- Job: hold the bearings and vacuum seal of a wafer chuck's vertical spindle, parallel to the lift that carries it.
- Heights run from the lower bearing's seat, on the spindle's axis.
- Bearings 8 x 16 x 5 mm at 0 to 5 and 27 to 32. Above them a wave washer, 0.9 high when fitted, presses with 20 N under a cap with four M2.5 screws on 20 x 20 mm.
- A seal sleeve, 15.99 mm outside, slides in from above. Its O-rings come to rest at 12 and 20.
- The sleeve needs an M5 vacuum port in front at 16, open air from both sides at 7.5 and 24.5, and an M3 locating screw from the front at 7.5.
- A 13 mm nut is fitted to the spindle from below, against the lower bearing.
- Lift plate: face 21 mm behind the axis, 4 mm dowels at x = ±9, height 12, M3 screws at x = ±9, heights 3 and 21.
- Free width: 17 mm either side. Yearly need: 200.

Two bearings and a seal with a fine gap must share one axis, and that axis must follow the lift. So a single 16 mm bore, cut from above, takes both bearings and the sleeve. It is machined in the same set-up as the joint face.

The block is 6061-T6, milled and anodised, 28 mm wide with 6 mm of wall beside the bore. The bore ends on a 2 mm floor that carries the lower bearing's outer ring. A 13.5 mm hole in the floor lets the 13 mm nut through. The bore is 32.9 mm deep, which leaves the washer its 0.9 mm above the upper bearing.

On their way down the O-rings pass the port and the upper air holes, whose edges could cut them. There the bore is widened to 16.6 mm, and a taper leads the rings back in. The lower air holes lie beyond the last ring and need no such recess.

The dowel holes are 4.02 mm, so the housing slips onto its pins.

CAD program (CadQuery, mm):

```python
"""Spindle housing. The origin lies on the spindle's axis, in the underside, 2 mm below the lower bearing's seat. Names that end in _Z hold heights in the whole machine, where this underside lies at 76."""

import math
import cadquery as cq

SIDES = (-1, 1)
PITCH = {2: 0.4, 2.5: 0.45, 3: 0.5, 4: 0.7, 5: 0.8, 8: 1}  # M8 is fine
COUNTERBORE = {2.5: 5, 3: 6}
DOWEL_HOLE = 6
DOWEL_PLAY = 0.02  # and so much over size in a piece that slips onto two dowels
SEAT_LEAD_IN, REAM_STOCK, REAM_RUN_OUT = 0.3, 0.2, 1.5
RAIL_12 = dict(w=12, h=8, pitch=25, sink=4.5, top=13, gap=3, wide=27, long=34.7, along=15, across=20, deep=3.5)
UPRIGHT_Y = 40
LIFT_PLATE_T = 6
CARRIAGE_SINK = 3
LIFT_PLATE_Y = UPRIGHT_Y - RAIL_12["top"] - LIFT_PLATE_T
HOUSING_W, HOUSING_FRONT, HOUSING_Z, HOUSING_FLOOR, HOUSING_THROAT = 28, 15, 76, 2, 13.5
SPINDLE_BEARING = (8, 16, 5, 10.6)  # 688: bore, outside, width, inner ring
SEAL_L = 22
WAVE_H = 0.9
LOWER_BEARING_Z = HOUSING_Z + HOUSING_FLOOR
SEAL_Z = LOWER_BEARING_Z + SPINDLE_BEARING[2]
PORT_Z, UPPER_BEARING_Z = SEAL_Z + SEAL_L / 2, SEAL_Z + SEAL_L
HOUSING_TOP = UPPER_BEARING_Z + SPINDLE_BEARING[2] + WAVE_H
HOUSING_SCREW_X, HOUSING_SCREW_Z, SPINDLE_CAP_SCREWS, PORT_RECESS = 9, (81, 99), 20, (16.6, 5.4)
HOUSING_DOWEL_D = 4
HOUSING_DOWEL_Z = 90
HOUSING_BEVEL = 1.5
BREATHER_AT, BREATHER_D, BREATHER_RECESS = 8.5, 4, 4.4  # each land ends so far from the port, in a room that is open to both sides: the seal draws its air there, and not through the bearings

HOUSING_SCREWS = [(s * HOUSING_SCREW_X, z) for s in SIDES for z in HOUSING_SCREW_Z]
SEAL_RECESSES = ((PORT_Z, PORT_RECESS[1]), (PORT_Z + BREATHER_AT, BREATHER_RECESS))


def stepped(places, d, depth, core, core_depth):
    """Holes at the places of a workplane, with a drilled core that ends in a point."""
    tool = (
        cq.Workplane("XZ")
        .polyline([
            (0, 0),
            (d / 2, 0),
            (d / 2, -depth),
            (core / 2, -depth),
            (core / 2, -core_depth),
            (0, -core_depth - 0.3 * core),
        ])
        .close()
        .revolve(360, (0, 0, 0), (0, 1, 0))
        .solids()
        .val()
    )
    return places.eachpoint(lambda loc: tool.moved(loc), True)


def tapped(places, d, depth):
    return stepped(places, d, depth, d - PITCH[d], depth + 3 * PITCH[d])


def reamed(places, d, depth, under=0):
    return stepped(places, d - under, depth, d - REAM_STOCK, depth + REAM_RUN_OUT)


tall, port = HOUSING_TOP - HOUSING_Z, PORT_Z - HOUSING_Z
housing = (
    cq.Workplane("XY", origin=(0, -HOUSING_FRONT, 0))
    .box(HOUSING_W, HOUSING_FRONT + LIFT_PLATE_Y, tall, centered=(True, False, False))
    .edges("|Z")
    .edges("<Y")
    .chamfer(HOUSING_BEVEL)
)

# With a lead-in of 30 degrees for bearings and seals.
seat_r = SPINDLE_BEARING[1] / 2
lead_in = SEAT_LEAD_IN / math.tan(math.radians(30))
profile = [
    (0, 0),
    (HOUSING_THROAT / 2, 0),
    (HOUSING_THROAT / 2, HOUSING_FLOOR),
    (seat_r, HOUSING_FLOOR),
]
for z, width in SEAL_RECESSES:  # they keep the edges of port and upper breather off the seals as these pass, and lead them back into the bore
    low, high = z - HOUSING_Z - width / 2, z - HOUSING_Z + width / 2
    profile += [
        (seat_r, low - lead_in),
        (PORT_RECESS[0] / 2, low),
        (PORT_RECESS[0] / 2, high),
        (seat_r, high),
    ]
profile += [(seat_r, tall - lead_in), (seat_r + SEAT_LEAD_IN, tall), (0, tall)]
housing = housing.cut(
    cq.Workplane("XZ").polyline(profile).close().revolve(360, (0, 0, 0), (0, 1, 0))
)

cap_screws = cq.Workplane("XY", origin=(0, 0, tall)).rarray(SPINDLE_CAP_SCREWS, SPINDLE_CAP_SCREWS, 2, 2)
housing = housing.cut(tapped(cap_screws, 2.5, 5))

# M5 vacuum port
housing = housing.cut(
    cq.Workplane("XZ", origin=(0, -HOUSING_FRONT, port)).circle(5 / 2).extrude(-HOUSING_FRONT)
)
housing = housing.cut(
    cq.Workplane("YZ")
    .pushPoints([(0, port + s * BREATHER_AT) for s in SIDES])
    .circle(BREATHER_D / 2)
    .extrude(HOUSING_W / 2, both=True)
)

# for the screw that holds the seal sleeve
sleeve_screw = cq.Workplane("XZ", origin=(0, -HOUSING_FRONT, port - BREATHER_AT))
housing = housing.cut(sleeve_screw.circle(3 / 2).extrude(-HOUSING_FRONT))
housing = housing.cut(sleeve_screw.circle(COUNTERBORE[3] / 2).extrude(-CARRIAGE_SINK))

rear = cq.Workplane("ZX", origin=(0, LIFT_PLATE_Y, 0))
housing = housing.cut(tapped(rear.pushPoints([(z - HOUSING_Z, x) for x, z in HOUSING_SCREWS]), 3, 8))
dowels = rear.pushPoints([(HOUSING_DOWEL_Z - HOUSING_Z, s * HOUSING_SCREW_X) for s in SIDES])
housing = housing.cut(reamed(dowels, HOUSING_DOWEL_D, DOWEL_HOLE, -DOWEL_PLAY))

result = housing
```
